At the top of the ram a crosshead carries two chain sheaves and a cable pulley on one pin, which is your part. Datum is the crosshead's middle.

- The crosshead is 84 wide, with a reamed 25 mm bore.
- Each sheave is centred 62 out and 36 wide. It runs on two needle bearings whose inner rings have a 25 mm bore. It has a 1.5 mm thrust washer on each side and 0.5 of play on each side.
- The pulley, on the near side only, is centred 122 out, 24 wide, with a plain 16 mm bore.

Each sheave presses down with 15.2 kN at every full lift, 50,000 times a year; the pulley with 80 N. The mast rails begin 205 out. We build 300 trucks a year.

The sheave's load acts 20 mm outside the crosshead's face: 15.2 kN × 20 / 1,534 mm³ = 198 MPa, repeated with each lift, right where a press fit ends and raises the stress. That calls for heat-treated 42CrMo4, turned and then ground on its seats.

The middle 84 mm is 25.02 across and presses into the crosshead. On both sides it drops to 24.99, so the bearings' inner rings slide on. Washers, play and sheave add up to 82 from the middle, where a circlip groove closes each side.

The pulley needs little strength, so the near end steps down to a 22 mm neck and then to 15.85 for its bore. The neck's shoulder and a third circlip leave the pulley 0.3 of play on each side. The whole pin is 224 long.

The model, in build123d:

```python
"""Sheave pin. z runs from its far end toward the near side, and the crosshead's middle is at z = 86."""

from build123d import *

SIDES = (-1, 1)  # near, far
CROSSHEAD = (60, 84, 125)
SHEAVE_W = 36
CHAIN_Y = 62
SHEAVE_PIN_D, SHEAVE_PIN_L, SHEAVE_GROOVE = 25, 172, (23.9, 1.3)  # DIN 471 groove
SHEAVE_WASHER, SHEAVE_FLOAT = (26, 44, 1.5), 0.5  # thrust washers, and the play on each side of a sheave
SHEAVE_CLIP = CHAIN_Y + SHEAVE_W / 2 + SHEAVE_FLOAT + SHEAVE_WASHER[2]
CABLE_Y = -122
PULLEY_W = 24
PULLEY_BORE = 16
PULLEY_GROOVE = (15.2, 1.1)


def section(points):
    """The half section of a turned piece, from its diameters and heights."""
    return Face(Wire.make_polygon([(d / 2, 0, z) for d, z in points]))


def pin_section(d, length):
    return [(0, 0), (d - 2, 0), (d, 1), (d, length - 1), (d - 2, length), (0, length)]


def groove(outside, d, z0, z1):
    return [(outside, z0), (d, z0), (d, z1), (outside, z1)]


SHEAVE_PIN_FIT, SHEAVE_PIN_SEAT = SHEAVE_PIN_D + 0.02, SHEAVE_PIN_D - 0.01  # pressed in the crosshead; g5 under the inner rings, whose load stands still
SHEAVE_PIN_MIDDLE = [(SHEAVE_PIN_L + s * CROSSHEAD[1]) / 2 for s in SIDES]
SHEAVE_PIN_GROOVES = [(SHEAVE_GROOVE[0], z, z + SHEAVE_GROOVE[1]) for z in (SHEAVE_PIN_L / 2 - SHEAVE_CLIP - SHEAVE_GROOVE[1], SHEAVE_PIN_L / 2 + SHEAVE_CLIP)]
PULLEY_FIT, PULLEY_NECK, PULLEY_PLAY = PULLEY_BORE - 0.15, 22, 0.3
PULLEY_SHOULDER = SHEAVE_PIN_L / 2 - CABLE_Y - PULLEY_W / 2 - PULLEY_PLAY
PULLEY_CLIP = PULLEY_SHOULDER + PULLEY_W + 2 * PULLEY_PLAY
SHEAVE_PIN_END = round(PULLEY_CLIP + 4)
PULLEY_PIN_GROOVE = (PULLEY_GROOVE[0], PULLEY_CLIP, PULLEY_CLIP + PULLEY_GROOVE[1])
PULLEY_NOSE = [(PULLEY_NECK, SHEAVE_PIN_L), (PULLEY_NECK, PULLEY_SHOULDER), (PULLEY_FIT, PULLEY_SHOULDER), (PULLEY_FIT, SHEAVE_PIN_END - 1), (PULLEY_FIT - 2, SHEAVE_PIN_END)]

plain = pin_section(SHEAVE_PIN_SEAT, SHEAVE_PIN_L)
far, near = [groove(SHEAVE_PIN_SEAT, *g) for g in SHEAVE_PIN_GROOVES]
seats = [*plain[:3], *far, *groove(SHEAVE_PIN_SEAT, SHEAVE_PIN_FIT, *SHEAVE_PIN_MIDDLE), *near, *plain[3:5]]
with BuildPart() as pin:
    revolve(section([*seats, *PULLEY_NOSE[:3], *groove(PULLEY_FIT, *PULLEY_PIN_GROOVE), *PULLEY_NOSE[3:], (0, SHEAVE_PIN_END)]), Axis.Z)

result = pin.part
```
